On a watch stem with three positions, this wheel must turn with the stem in the middle one and stand still in the other two. It starts the quick correction of the date.

Measure along the stem, outwards from the inner wall of its slot in the plate. The slot is 1.10 mm long and 4.2 wide. Another pinion fills it up to 0.32. For this wheel the stem has a short driving square, 0.67 across flats and 0.92 over its rounded corners. It lies at -0.06 to 0.20 pushed in, 0.34 to 0.60 in the middle and 0.74 to 1.00 pulled out. Outside it the stem is 0.67 round. The square arrives from either side, at any angle, and must not jam.

The mate has 16 teeth of module 0.2 and turns square to the stem about a line at -1.15. It lies 1.44 to 1.59 above the stem's axis. A bridge closes the slot 1.63 below that axis. Torque stays under 1 N mm. 500,000 yearly.

The danger is a square that meets a square hole corner to flat. I give the socket two 0.7 mm squares, 45 degrees apart, so a fit comes every 45 degrees. The ribs between them are pointed at both ends. They close in from 0.96 mm at the mouths to a short land at 0.50 to 0.54, so an arriving square turns the wheel into line.

In the middle position the square covers that land. Pushed in, it stops 0.15 mm short of the socket. Pulled out, it lies where the ribs have opened again and in a plain 1.02 mm bore, so it turns free.

The 14 teeth reach 1.6 mm from the axis, 0.16 mm into the mate's level. Below, they pass the bridge with 0.03 mm to spare. A 1.6 mm hub fills the slot with 0.03 mm at each end and keeps the wheel upright.

Such ribs can't be cut cheaply, so the piece is moulded in 420 steel and hardened. Its gate is ground off the thrust face.

The part in CadQuery (millimetres):

```python
"""First corrector, built along z, which points outwards on the stem; the slot's inner wall is at z = 7.2."""

from math import atan2, cos, degrees, radians, sin
import cadquery as cq

PLAY = 0.03


def polar(r, angle):
    return r * cos(radians(angle)), r * sin(radians(angle))


EVEN = (1.35, 1.0, 1.55)
FIRST_CORRECTOR_TEETH = (0.2, 14, EVEN)
SQUARE = 0.7
SQUARE_D = 0.92
FIRST_CORRECTOR = (7.6, 7.8)
SOCKET = (7.55, 8.0)
SOCKET_LAND = (7.7, 7.74)
WHEEL_SLOT = (7.2, 8.3)


def rod(d, span):
    return cq.Workplane("XY", origin=(0, 0, span[0])).circle(d / 2).extrude(span[1] - span[0])


def gear(g, span):
    """Watch gearing: radial flanks under the pitch circle and ogival tips; a tooth lies on +x."""
    m, z, (thick, addendum, dedendum) = g
    r, root, tip = m * z / 2, m * (z / 2 - dedendum), m * (z / 2 + addendum)
    half = degrees(thick / z)

    # middle of the ogive's arc, which leaves the flank radially
    ogive = cq.Edge.makeTangentArc(
        cq.Vector(*polar(r, half)), cq.Vector(*polar(1, half)), cq.Vector(tip, 0)
    ).positionAt(0.5)
    mid_r, mid_a = ogive.Length, degrees(atan2(ogive.y, ogive.x))

    profile = cq.Workplane("XY", origin=(0, 0, span[0])).moveTo(*polar(root, -half))
    for k in range(z):
        a = k * 360 / z
        profile = (
            profile.lineTo(*polar(r, a - half))
            .threePointArc(polar(mid_r, a - mid_a), polar(tip, a))
            .threePointArc(polar(mid_r, a + mid_a), polar(r, a + half))
            .lineTo(*polar(root, a + half))
            .threePointArc(polar(root, a + 180 / z), polar(root, a + 360 / z - half))
        )
    return profile.close().extrude(span[1] - span[0])


wide, mouth = SQUARE_D + 0.1, SQUARE_D + 0.04
sections = ((mouth, SOCKET[0]), (SQUARE, SOCKET_LAND[0]), (SQUARE, SOCKET_LAND[1]), (mouth, SOCKET[1]))
square = (
    cq.Workplane("XY")
    .placeSketch(*[cq.Sketch().rect(across, across).moved(cq.Location(cq.Vector(0, 0, z))) for across, z in sections])
    .loft(ruled=True)
)
socket = square.union(square.rotate((0, 0, 0), (0, 0, 1), 45)).intersect(rod(wide, SOCKET))

result = (
    gear(FIRST_CORRECTOR_TEETH, FIRST_CORRECTOR)
    .union(rod(1.6, (SOCKET[0], WHEEL_SLOT[1] - PLAY)))
    .cut(rod(wide, (SOCKET[1], WHEEL_SLOT[1])))
    .cut(socket)
)
```
